The wheels of our teaching car are two plastic halves with rollers between them. Your piece closes the outside of the hub, holds the halves together and is what people see, so it should look like a car's wheel.

Measure from the wheel's middle plane, z outward. The hub's web ends at z = 1.5. Around it stands a round wall, 11.7 mm in radius at its foot and 11.9 at its top, z = 10.4; the wheel's rim ends at 12.4, and you stay inside that.

Three 2.2 mm tapping screws arrive from the car's side at radius 7.8, at 60, 180 and 300°; their tips end at z = 6.5. Three dowels at radius 10, at 0, 120 and 240°, end at z = 4. A screw with a 4.2 mm head must pass through the centre after your piece is on.

Side pushes of up to 3.3 N try to part the halves. We build 20,000 wheels a year.

This is a clamp with a show face. Silver ABS, moulded, gives the spokes without added work and takes tapping screws well.

Three bosses, 4.4 mm across, stand on the web and pull the halves together. Their 1.75 mm bores run from z = 1.5 to 7.0, 0.5 past the screws' tips, and stay blind behind the floor, so none of these screws shows. The floor starts at z = 6.8, well above the dowels.

The cap is 23.3 mm across, 0.2 clear of the wall where it is tightest. Its gate sits on a flat 0.35 deep in the rim. That leaves 0.55 mm there, so a gate mark of up to 0.5 neither shows nor rubs.

The centre hole is 5.4 mm for the 4.2 head. Five forked spokes, with beads round the windows and studs round the hub, stand on the closed floor and dip toward the centre. The front ends at z = 10.4, level with the wall.

CAD program (CadQuery, mm):

```python
"""Hub cap. Five forked, fluted spokes over a closed floor, with a stud between each two; three bosses behind it take the wheel's screws."""

import math
import cadquery as cq

CUP_Z = 10.4
WEB_T = 1.5
CAP_D, CAP_SEAT, CAP_FLOOR = 23.3, 6.8, 1.2
CAP_RIM, CAP_HUB_D, CAP_HOLE, CAP_DIP = 1.7, 7.6, 5.4, 1
CAP_DRAFT, GATE_FLAT = 0.08, 0.35  # a shallow flat on the rim keeps the gate's vestige, 0.5 at most, off the cup's wall
SPOKES, SPOKE_W, STEM_W, FORK_R = 5, 1, 2.4, 5.8
BEAD_W, BEAD_H = 0.8, 0.4  # frames each of the five large windows
FLUTE_L, FLUTE_W, FLUTE_AT, STUD_D = 2, 0.8, 4.8, 1.3
WHEEL_SCREW_R, WHEEL_SCREWS = 7.8, 3
BOSS_D, BOSS_PILOT = 4.4, 1.75
WHEEL_SCREW_L = 8
TIP_ROOM = 0.5
BOSS_BORE = WHEEL_SCREW_L - 2 * WEB_T + TIP_ROOM


def slant(angle):
    return math.cos(math.radians(angle)), math.sin(math.radians(angle))


def level(z):
    return cq.Workplane("XY", origin=(0, 0, z))


inner, floor = CAP_D / 2 - CAP_RIM, CAP_SEAT + CAP_FLOOR
arms = [
    (cq.Vector(FORK_R, way * (STEM_W - SPOKE_W) / 2), cq.Vector(*slant(way * 100 / SPOKES)) * (inner + BEAD_W + 0.2))
    for way in (-1, 1)
]

spoke = level(floor).center((FORK_R + 0.6) / 2, 0).rect(FORK_R + 0.6, STEM_W).extrude(CUP_Z - floor)
for root, tip in arms:
    middle, arm = (root + tip) * 0.5, tip - root
    spoke = spoke.union(
        level(floor)
        .center(middle.x, middle.y)
        .slot2D(arm.Length + SPOKE_W, SPOKE_W, math.degrees(math.atan2(arm.y, arm.x)))
        .extrude(CUP_Z - floor)
    )

outline = [*arms[0], cq.Vector(CAP_D / 2, 0), *reversed(arms[1])]
crotch = level(CUP_Z - BEAD_H).polyline([(p.x, p.y) for p in outline]).close().extrude(BEAD_H).cut(spoke)

windows = level(floor).circle(inner).circle(CAP_HUB_D / 2).extrude(CUP_Z - floor)
lowered = level(CUP_Z - BEAD_H).circle(CAP_D / 2 + 1).circle(inner + BEAD_W).extrude(BEAD_H)
for i in range(SPOKES):
    turn = i * 360 / SPOKES
    windows = windows.cut(spoke.rotate((0, 0, 0), (0, 0, 1), turn))
    lowered = lowered.union(crotch.rotate((0, 0, 0), (0, 0, 1), turn))

cap = cq.Workplane(
    obj=cq.Solid.makeCone(CAP_D / 2, CAP_D / 2 - CAP_DRAFT, CUP_Z - CAP_SEAT, cq.Vector(0, 0, CAP_SEAT))
)

# the gate's flat
flat = GATE_FLAT - CAP_D / 2
cap = cap.cut(
    cq.Workplane("XZ")
    .polyline([(flat, CAP_SEAT), (flat + CAP_DRAFT, CUP_Z), (-CAP_D, CUP_Z), (-CAP_D, CAP_SEAT)])
    .close()
    .extrude(CAP_D / 2, both=True)
)

cap = cap.cut(windows)
cap = cap.cut(lowered)  # the rim lies lower than the beads

# the spokes dip toward the hub
cap = cap.cut(
    cq.Workplane(obj=cq.Solid.makeCone(CAP_HUB_D / 2 - 0.5, inner - 1.5, CAP_DIP, cq.Vector(0, 0, CUP_Z - CAP_DIP)))
)
cap = cap.cut(
    level(CUP_Z).polarArray(FLUTE_AT, 0, 360, SPOKES).slot2D(FLUTE_L, FLUTE_W).extrude(-CAP_DIP - 0.2)
)

cap = cap.union(
    level(floor)
    .polarArray(CAP_HUB_D / 2, 180 / SPOKES, 360, SPOKES)
    .circle(STUD_D / 2)
    .extrude(CUP_Z - floor - CAP_DIP / 2)
)
cap = cap.cut(
    cq.Workplane(
        obj=cq.Solid.makeCone(CAP_HOLE / 2, CAP_HOLE / 2 + CAP_DRAFT, CUP_Z - CAP_SEAT, cq.Vector(0, 0, CAP_SEAT))
    )
)

boss = cq.Solid.makeCone(BOSS_D / 2, BOSS_D / 2 + 0.1, CAP_SEAT - WEB_T)
wheel_screws = level(WEB_T).polarArray(WHEEL_SCREW_R, 60, 360, WHEEL_SCREWS)
cap = cap.union(wheel_screws.eachpoint(lambda loc: boss.moved(loc), True))
cap = cap.cut(
    level(WEB_T)
    .polarArray(WHEEL_SCREW_R, 60, 360, WHEEL_SCREWS)
    .circle(BOSS_PILOT / 2)
    .extrude(BOSS_BORE)
)

result = cap
```
